- The body of a toy's flywheel, turning at 6,000 rpm. It carries 43 g of steel and must run true without being balanced afterwards.
- Datum: the spindle's axis, z up. The spindle is 5.96 mm across, knurled, with a collar 7.6 mm across whose underside is at z 9.8. A fixed bush ends at z -1.
- Two steel rings, 75.6 mm outside, 62.6 inside and 2 mm thick, lie between z 3.3 and 7.3. Each has six radial slots 2.5 mm wide, open inward and ending 34.75 mm from the axis.
- A lid closes the top: a disc 75.8 mm across between z 9 and 10.2, an 8.9 mm bore from z 7.7 up that grips the centre, and three 4.6 mm bosses at radius 27.3 that end at z 3.6, for 2.2 x 6 mm screws from below.
- Fixed parts stand at z -2.5, z 12 (z 11 within 6 mm of the axis) and radius 41.
- Yearly need: 200,000.

Truth comes first, so the ABS tray is injection moulded round the spindle itself: no fit can then set the rim off centre. The gate sits beside the hub, so the plastic flows outward evenly and the rim comes out round.

The rim is 78.8 mm across and 11 high, with walls of about 1.3 mm. It stands 0.2 mm clear of the rings and does not centre them. Six ribs from the hub end in round keys of 2.6 mm at radius 33, squeezed by 0.1 mm in the 2.5 mm slots. A key can slide along its slot, so the rings stay central however much the tray shrinks.

A circular rib at radius 35.8 carries the rings at z 3.3. The hub is 9 mm across where the lid grips it. Three cups guide the lid's bosses, and pockets 2.1 mm deep below them take the screws' heads, so that nothing stands out underneath.

The model, in build123d:

```python
"""Flywheel tray. Tray, its hub moulded round the spindle; z = 0 is its underside."""

import math
from build123d import *

wall = 1.5
rib_t = 1
draft = 0.6
root_r = 0.6  # fillet at the roots of the tray's walls, ribs and bosses
play = 0.1  # on each side of a moulded fit
lead_in = 0.3
crush = 0.1
seat_l = 2.9  # of a seat that grips, and so has no draft
screw_clear = 2.4
boss_d = 4.6
fly_r = 39.4
fly_h = 11
fly_wall = 1.3
hub_d = 9
hub_top = 9.8
ring_t = 2
ring_z = 3.3
clamp_r = 35.8
keys = 6
key_r = 33
key_w = 2.5
fly_screw_r, fly_screws, head_pocket_d, head_pocket_h = 27.3, 3, 4.8, 2.1
cup_h = 1.5
upper_bush = (6, 9)
body_d = upper_bush[0] - 0.04
UP = (Align.CENTER, Align.CENTER, Align.MIN)
DOWN = (Align.CENTER, Align.CENTER, Align.MAX)


def lean(height, angle=draft):
    """How far a drafted wall leans over that height."""
    return abs(height) * math.tan(math.radians(angle))


def peg(d, h):
    """A drafted round from z = 0 that narrows upward, or downward if h is negative."""
    return Solid.make_cone(d / 2, d / 2 - lean(h), abs(h), Plane(origin=(0, 0, 0), z_dir=(0, 0, math.copysign(1, h))))


def rooted(body):
    """A body that stands on z = 0, or hangs from it, with a fillet round its root."""
    box = body.bounding_box()
    hangs = box.center().Z < 0
    with BuildPart() as standing:
        with Locations((box.center().X, box.center().Y)):
            Box(box.size.X + 4 * root_r, box.size.Y + 4 * root_r, wall, align=UP if hangs else DOWN)
        add(body)
        floor = standing.faces().filter_by(Plane.XY).filter_by_position(Axis.Z, -0.01, 0.01).sort_by(lambda face: face.bounding_box().diagonal)[-1]
        fillet([edge for wire in floor.inner_wires() for edge in wire.edges()], root_r)
        split(bisect_by=Plane.XY, keep=Keep.BOTTOM if hangs else Keep.TOP)
    return standing.part


def turned(*points):
    """The solid of a half section (r, z), turned about z."""
    return Solid.revolve(Face(Wire.make_polygon([(r, 0, z) for r, z in points])), 360, Axis.Z)


def bore(d, mouth, end, through=False, drafted=False):
    """A core pin's hole from z = mouth to z = end, with a lead-in at its mouth, or at both ends if it runs through. Drafted, it is d at its end."""
    r, step = d / 2, math.copysign(lead_in, end - mouth)
    wide = r + drafted * lean(end - mouth)
    far = [(r, end - step), (r + lead_in, end)] if through else [(r, end)]
    return turned((0, mouth), (wide + lead_in, mouth), (wide, mouth + step), *far, (0, end))


edge, inside, rib_top = fly_r - lean(fly_h / 2), fly_r - fly_wall, ring_z + 2 * ring_t
with BuildPart() as tray:
    with BuildSketch(Plane.XZ) as section:
        Polygon((0, 0), (edge, 0), (fly_r, fly_h / 2), (edge, fly_h), (inside, fly_h), (inside - lean(fly_h), fly_wall), (0, fly_wall), align=None)
        Polygon((0, fly_wall), (hub_d / 2 + lean(hub_top), fly_wall), (hub_d / 2, rib_top), (hub_d / 2, hub_top), (0, hub_top), align=None)
        with Locations((clamp_r, fly_wall)):
            Rectangle(rib_t, ring_z - fly_wall, align=UP[1:])
        corners = section.vertices().filter_by(lambda v: v.X > 1)
        fillet([v for v in corners if min(abs(v.Y - z) for z in (0, fly_h, hub_top)) < 0.01], 0.4)
        fillet(section.vertices().filter_by(lambda v: v.X > 1 and abs(v.Y - fly_wall) < 0.01), root_r)
    revolve(axis=Axis.Z)
    # Ribs stiffen the hub and end in round keys. These are squeezed sideways in the rings' radial slots, which clocks
    # the rings and centres them whatever the tray's shrinkage
    with BuildPart(mode=Mode.PRIVATE) as rib:
        with BuildSketch():
            Rectangle(key_r, rib_t + play, align=(Align.MIN, Align.CENTER))
        extrude(amount=rib_top - fly_wall, taper=draft)
        r, low, high = (key_w + crush) / 2, ring_z - fly_wall, rib_top - fly_wall
        with Locations((key_r, 0)):
            add(turned((0, 0), (r + lean(low), 0), (r, low), (r, low + seat_l), (r - lean(1), high), (r - 0.5, high + 1), (0, high + 1)))
    with Locations((0, 0, fly_wall)), PolarLocations(0, keys, start_angle=180 / keys):
        add(rooted(rib.part))
    # Pockets sink the screws' heads, and cups above them take the lid's bosses
    with PolarLocations(fly_screw_r, fly_screws):
        add(rooted(peg(head_pocket_d + 2 * fly_wall, ring_z + cup_h - fly_wall)).translate((0, 0, fly_wall)))
        add(bore(boss_d + play, ring_z + cup_h, ring_z), mode=Mode.SUBTRACT)
        Cylinder(head_pocket_d / 2, head_pocket_h, align=UP, mode=Mode.SUBTRACT)
        Cylinder(screw_clear / 2, ring_z, align=UP, mode=Mode.SUBTRACT)
    Cylinder(body_d / 2, 3 * hub_top, mode=Mode.SUBTRACT)

result = tray.part
```
